To open a folding knife, the right thumb pushes on this piece with up to 25 N, sideways, often with wet skin. It stands on the flat front face of the blade, which is the datum for heights. An M2 screw comes through the blade from behind and reaches 2.3 mm above that face. With the knife shut, the edge of the handle passes 3.5 mm from the piece's axis, and the handle's outer face lies 3.6 mm up. The pivot's ring nut beside it ends 6.1 mm up, and nothing should stand higher than that in the pocket. The maker needs 20,000 a year.

A plain round piece in this number suits cold heading in 304 stainless, which resists sweat and wastes little metal. The stud is 6 mm across, so it keeps 0.5 mm from the handle's edge. At 5.5 mm high it stands 1.9 mm above the handle, where the thumb finds it, and still stays below the ring nut.

Its top edge is rounded to 1.8 mm, for the thumb and the pocket. Two grooves, 0.6 mm wide and 0.3 mm deep, give wet skin a hold once the stud has moved clear of the handle. They are rolled in after heading, since a header cannot form undercuts.

The hole is blind, so the dome stays whole. It is drilled 3.8 mm deep and tapped M2 for 3 mm, which takes the 2.3 mm of screw before the thread runs out.

CAD program (CadQuery, mm):

```python
"""Thumb stud."""

import cadquery as cq

screw_d = 2
tap_drill = 1.6
stud_d = 6
stud_h = 5.5
stud_dome = 1.8
stud_grooves, groove_w, groove_depth = (2, 3.2), 0.6, 0.3
stud_tap, stud_drill = 3, 3.8

stud = (
    cq.Workplane("XZ")
    .lineTo(stud_d / 2, 0)
    .lineTo(stud_d / 2, stud_h - stud_dome)
    .tangentArcPoint((-stud_dome, stud_dome))
    .lineTo(0, stud_h)
    .close()
    .revolve(360, (0, 0), (0, 1))
)

for z in stud_grooves:
    groove = (
        cq.Workplane("XY", origin=(0, 0, z - groove_w / 2))
        .circle(stud_d / 2 + groove_depth)
        .circle(stud_d / 2 - groove_depth)
        .extrude(groove_w)
    )
    stud = stud.cut(groove)

stud = (
    stud.faces("<Z")
    .workplane(origin=(0, 0, 0))
    .cboreHole(tap_drill, screw_d, stud_tap, stud_drill)  # tapped M2
)

result = stud
```
